Twenty covers a year are needed for the welding terminals on a turntable's drum. Heights are from the floor, radii from the drum's axis, in mm.

The drum's wall has radius 850. A copper bar, 80 wide, comes out of it at height 92 to 101 and bends 30° down, ending near radius 905. Two heavy leads are bolted on top of its end, with bolt heads up to height 105, and leave outward along the same slope. At radius 952 the top of their lugs is at about 70.

Two M6 threads in the wall are at height 146, 4.7° to each side of the bar. A cable hole begins at height 174. Gussets stand 139 to each side, and the foot plate ends at radius 976.

The table overhangs it, but spatter and dust still get in, boots kick it, and welders take it off to change leads.

Dust and boots come from above and from outside, and the leads go out below, so the cover is a box with a top, a front and two sides, open underneath. It is 3.04 sheet in S235, which takes a boot, laser cut and bent from one blank and then painted.

Its top is at 133, which leaves 25 over the bolt heads. The front stands at radius 955, inside the foot plate's edge, and the walls hang down 55 to height 78. The lugs pass beneath that edge with about 8 to spare. At 208 wide it gives two stiff leads room to spread, and stays 35 clear of each gusset.

Two ears, 20 wide, are bent up from the top to the M6 threads, where a key reaches them from the front. Relief cuts of 4 beside each ear keep the bend from tearing the sheet. The back edge is cut to the drum's curve, so little dust gets behind.

CAD program (CadQuery, mm):

```python
"""Terminal cover. Open underneath, where the welder's leads come in; x counts from the drum's axis and its top lies on z = 0."""

import math
import cadquery as cq

SHELL_R = 850
BOX_W, BOX_FRONT, BOX_TOP, BOX_H, BOX_T, BOX_BEND_R = 208, 955, 133, 55, 3.04, 3
EAR_ANGLE, EAR_W, EAR_SCREW_Z, EAR_HOLE_D, EAR_RELIEF = 4.7, 20, 146, 6.6, 4


def fold(thickness, radius, width, leg):
    """A right-angled bend and its leg: the sheet comes from -x, lying on z = 0, and turns up."""
    outer = radius + thickness
    s = math.sqrt(0.5)
    return (
        cq.Workplane("XZ")
        .threePointArc((outer * s, outer - outer * s), (outer, outer))
        .lineTo(outer, leg)
        .lineTo(radius, leg)
        .lineTo(radius, outer)
        .threePointArc((radius * s, outer - radius * s), (0, thickness))
        .close()
        .extrude(width / 2, both=True)
    )


BOX_BEND = BOX_BEND_R + BOX_T
BOX_BACK = SHELL_R + 0.5  # radius of the cover's back edge; under a foot, its sides bear on the shell
BOX_SIDE_FROM = math.ceil(math.sqrt(BOX_BACK**2 - (BOX_W / 2 - BOX_BEND) ** 2))
side_l, ear_h = BOX_FRONT - BOX_BEND - BOX_SIDE_FROM, EAR_SCREW_Z - BOX_TOP


def box_top():
    """The terminal cover's top between its bends."""
    top = (
        cq.Workplane("XY", origin=(BOX_SIDE_FROM, 0, -BOX_T))
        .box(side_l, BOX_W - 2 * BOX_BEND, BOX_T, centered=(False, True, False))
        .cut(cq.Workplane("XY", origin=(0, 0, -BOX_T)).circle(BOX_BACK).extrude(BOX_T))
    )
    y1, y2 = EAR_W / 2, EAR_W / 2 + EAR_RELIEF
    notch = (
        cq.Workplane("XY", origin=(SHELL_R + BOX_BEND, 0, -BOX_T))
        .polyline(
            [
                (-20, -y2),
                (EAR_RELIEF, -y2),
                (EAR_RELIEF, -y1),
                (0, -y1),
                (0, y1),
                (EAR_RELIEF, y1),
                (EAR_RELIEF, y2),
                (-20, y2),
            ]
        )
        .close()
        .extrude(BOX_T)
    )
    for side in (-1, 1):
        top = top.cut(notch.rotate((0, 0, 0), (0, 0, 1), side * EAR_ANGLE))
    return top


front = (
    fold(BOX_T, BOX_BEND_R, BOX_W - 2 * BOX_BEND, BOX_H)
    .rotate((0, 0, 0), (1, 0, 0), 180)
    .translate((BOX_FRONT - BOX_BEND, 0, 0))
)
flank = fold(BOX_T, BOX_BEND_R, side_l, BOX_H).rotate((0, 0, 0), (1, 0, 0), 180)

ear_plane = cq.Workplane("YZ", origin=(SHELL_R, 0, ear_h))
ear = (
    fold(BOX_T, BOX_BEND_R, EAR_W, ear_h + BOX_T)
    .rotate((0, 0, 0), (0, 0, 1), 180)
    .translate((SHELL_R + BOX_BEND, 0, -BOX_T))
    .union(
        ear_plane.moveTo(EAR_W / 2, 0)
        .threePointArc((0, EAR_W / 2), (-EAR_W / 2, 0))
        .close()
        .extrude(BOX_T)
    )
    .cut(cq.Workplane("YZ", origin=(SHELL_R, 0, ear_h)).circle(EAR_HOLE_D / 2).extrude(BOX_T))
)

cover = box_top().union(front)
for side in (-1, 1):
    cover = cover.union(
        flank.rotate((0, 0, 0), (0, 0, 1), side * 90).translate(
            (BOX_SIDE_FROM + side_l / 2, side * (BOX_W / 2 - BOX_BEND), 0)
        )
    )
    cover = cover.union(ear.rotate((0, 0, 0), (0, 0, 1), side * EAR_ANGLE))

result = cover
```
